The lower edge of a curved access door, in 2 mm sheet, would flex when pulled. It also has nowhere to mount the pin that a latch hook grips.

Design the piece that cures both, using radius and angle from the cabinet's vertical axis:
- The door's inner face is at 623 mm, from 1.1° to 84.8°.
- Fixed strips stand behind the shut door at both ends, at radius 618 to 623 mm. One ends at 3.6°, the other begins at 84.84°. Keep 5 mm clear of each.
- The latch pin is 12 mm across and stands upright at radius 602 mm, 7°.
- Load: a 100 N pull by hand at the latched edge, plus 12 N from a spring that pushes the door open.
- One a cabinet, 40 a year.

A flat arc standing square to the sheet stiffens it best for its weight. I laser cut it from 5 mm S235, already curved, so nothing has to be bent. Its outer edge at 623 mm follows the door's inner face and is welded there.

The latch pin sets the width. At 28 mm the rib reaches in to 595 mm radius, 1 mm past the pin's inner side, so the pin stands wholly on the plate and can be welded to it. The pull of about 112 N is small for this section.

The rib is shorter than the door. It begins at 4.2° and ends at 84.3°, about 6 mm clear of the fixed strip at each end, so the door can close fully. It is painted with the door.

The part in build123d (millimetres):

```python
"""Lower door rib."""

import math
from collections import namedtuple
from build123d import *

CLEAR = {2.5: 2.9, 3: 3.4, 4: 4.5, 5: 5.5, 6: 6.6, 8: 9, 10: 11}
CLINCH_HOLE = 6.4
R = 625
SKIN = 2
WRAP = 99  # the round front runs on into the flanks
PLINTH_Z, PANEL_Z0, PANEL_Z1, SEAM_Z, SILL_Z, HEAD_Z, HEIGHT = 90, 143, 495, 568, 715, 1823, 1970
SEAM, GAP = 0.5, 2.5  # between two bands; round a door or panel
PLATE = 5  # floor, ribs, sill and rim
FLOOR_Z = 98
STILE_A, HINGE_A, SPLIT_A = 85, 89.5, 0.9
JOINT_A = 0.2  # half the gap at a hinge or panel joint
STRIP_T, BACKING_A = 5, 2.7
PANEL_SCREW_Z, CATCH_Z, SWITCH_Z = (163, 482), 330, 280
DOOR_T, GLASS_T = 3, 5
DOOR_A0 = 3.7
GLASS_A = (7.5, 86.5)
DOOR_TUBE = (40, 20, 3)
DOOR_TUBE_A = DOOR_A0 + math.degrees(math.asin(DOOR_TUBE[0] / 2 / R))
DOOR_Z = (SILL_Z + 4, HEAD_Z - 4)
GLASS_Z = (DOOR_Z[0] + PLATE + 3, DOOR_Z[1] - PLATE - 3)
BEAD_A = (8.25, 85.25)
BEAD_SCREWS = range(-500, 501, 200)
GLASS_HOLE = 6.5
DOOR_RIB_A0, DOOR_RIB_W = 4.2, 28  # ribs along each round door's top and bottom
DOOR_SWING, HORN_R, HORN_LUG, HORN_LIMIT = 105, 72, (92, 20), 614  # the top rib's horn lands on a pin
DOOR_STOP_A = 142
DOOR_STOP_D = 12
HANDLE_Z, HANDLE_PITCH = 1250, 132
HINGE_H = 6
HINGE_ARM = 14
HINGE_PITCH = 30
HINGE_LEAF_A, HINGE_R = math.degrees(math.atan2(HINGE_ARM, R + HINGE_H)), math.hypot(HINGE_ARM, R + HINGE_H)
DOOR_HINGE_Z = (800, 1738)
LOWER_HINGE_Z = (208, 445)
ON_FLOOR = (Align.CENTER, Align.CENTER, Align.MIN)


def sin(a):
    return math.sin(math.radians(a))


def cos(a):
    return math.cos(math.radians(a))


def polar(r, a):
    return (r * sin(a), -r * cos(a))


def corners(w, h=None, about=(0, 0)):
    return [(about[0] + i * w / 2, about[1] + j * (h or w) / 2) for i in (-1, 1) for j in (-1, 1)]


def pair(dx, dy, about=(0, 0)):
    return [(about[0] + i * dx / 2, about[1] + i * dy / 2) for i in (-1, 1)]


def disc(d, z0, z1, at=(0, 0), mode=Mode.ADD):
    with Locations((*at, z0)):
        Cylinder(d / 2, z1 - z0, align=ON_FLOOR, mode=mode)


def shape(points, radius=0):
    """A sketch through points, with rounded corners."""
    area = sum(a[0] * b[1] - b[0] * a[1] for a, b in zip(points, points[1:] + points[:1]))
    with BuildSketch() as sketch:
        Polygon(*(points if area > 0 else points[::-1]), align=None)
        if radius:
            fillet(sketch.vertices(), radius)
    return sketch.sketch


def circle(d, at=(0, 0)):
    with BuildSketch() as sketch:
        with Locations(at):
            Circle(d / 2)
    return sketch.sketch


def rectangle(w, h, radius, about=(0, 0)):
    a, b, c, d = corners(w, h, about)
    return shape([a, c, d, b], radius)


def band(a0, a1, z0, z1, t=SKIN, r=R):
    """An arc about the cabinet's axis, from angle a0 to a1 and height z0 to z1; t is its radial width, r its outer radius."""
    with BuildPart() as part:
        revolve(Plane((0, 0, 0), x_dir=(*polar(1, a0), 0), z_dir=(*polar(1, a0 - 90), 0)) * shape([(r - t, z0), (r, z0), (r, z1), (r - t, z1)]), Axis.Z, a1 - a0)
    return part.part


def hinge_holes(a, heights, d):
    return [(a, z + dz, d) for z in heights for dz in (-HINGE_PITCH / 2, HINGE_PITCH / 2)]


Rolled = namedtuple("Rolled", "a0 a1 z0 z1 t r holes", defaults=(SKIN, R, ()))
DOOR_HOLES = [(DOOR_TUBE_A, z, CLEAR[8]) for _, z in pair(0, HANDLE_PITCH, (0, HANDLE_Z))]
MID_DOOR = (SILL_Z + HEAD_Z) / 2
BEAD_HOLES = [(a, MID_DOOR + z) for a in BEAD_A for z in BEAD_SCREWS]
ROLLED = {
    "Plinth band": Rolled(-WRAP, WRAP, PLINTH_Z, PANEL_Z0),
    "Lower waist band": Rolled(-WRAP, WRAP, PANEL_Z1, SEAM_Z),
    "Upper waist band": Rolled(-WRAP, WRAP, SEAM_Z + SEAM, SILL_Z),
    "Top band": Rolled(-WRAP, WRAP, HEAD_Z, HEIGHT),
    "Left stile": Rolled(-WRAP, -STILE_A - JOINT_A, PANEL_Z0, PANEL_Z1),
    "Right stile": Rolled(STILE_A + JOINT_A, WRAP, PANEL_Z0, PANEL_Z1, holes=hinge_holes(STILE_A + HINGE_LEAF_A, LOWER_HINGE_Z, CLEAR[5])),
    "Hinge strip": Rolled(HINGE_A + JOINT_A, WRAP, SILL_Z - MID_DOOR, HEAD_Z - MID_DOOR, STRIP_T, holes=hinge_holes(HINGE_A + HINGE_LEAF_A, [z - MID_DOOR for z in DOOR_HINGE_Z], 5)),
    "Backing strip": Rolled(-BACKING_A, BACKING_A, FLOOR_Z, PANEL_Z1, STRIP_T, R - SKIN, hinge_holes(-HINGE_LEAF_A, LOWER_HINGE_Z, 5)
                            + [(a, z, 5) for a in (-HINGE_LEAF_A, HINGE_LEAF_A) for z in PANEL_SCREW_Z] + [(HINGE_LEAF_A, CATCH_Z, 10.1), (HINGE_LEAF_A, SWITCH_Z, 12)]),
    "Lower panel": Rolled(-STILE_A + JOINT_A, SPLIT_A - JOINT_A, PANEL_Z0 + GAP, PANEL_Z1 - GAP, holes=[(a, z, CLEAR[5]) for a in (HINGE_LEAF_A - STILE_A, SPLIT_A - HINGE_LEAF_A) for z in PANEL_SCREW_Z]),
    "Lower door": Rolled(SPLIT_A + JOINT_A, STILE_A - JOINT_A, PANEL_Z0 + GAP, PANEL_Z1 - GAP, holes=hinge_holes(STILE_A - HINGE_LEAF_A, LOWER_HINGE_Z, CLINCH_HOLE)),
    "Door frame": Rolled(DOOR_A0, HINGE_A - JOINT_A, *DOOR_Z, DOOR_T, holes=DOOR_HOLES + hinge_holes(HINGE_A - HINGE_LEAF_A, DOOR_HINGE_Z, CLINCH_HOLE) + [(*p, 4) for p in BEAD_HOLES]),
    "Glazing": Rolled(*GLASS_A, *GLASS_Z, GLASS_T, R - DOOR_T, [(*p, GLASS_HOLE) for p in BEAD_HOLES]),
}


def about_hinge(hinge_a, turn):
    return Rot(0, 0, hinge_a) * Pos(0, -HINGE_R, 0) * Rot(0, 0, turn)


door = "Lower door"
hinge_a = None

sheet, (reach, width) = ROLLED[door], HORN_LUG
with BuildPart() as part:
    if hinge_a:
        horn = about_hinge(hinge_a, DOOR_STOP_A - DOOR_SWING)
        extrude(horn * (circle(2 * HORN_R) + rectangle(reach, width, 3, (reach / 2, -(width + DOOR_STOP_D) / 2))), PLATE)
        disc(2 * HORN_LIMIT, 0, PLATE, mode=Mode.INTERSECT)
    add(band(DOOR_RIB_A0, sheet.a1 - 0.5, 0, PLATE, DOOR_RIB_W, sheet.r - sheet.t))

result = part.part
```
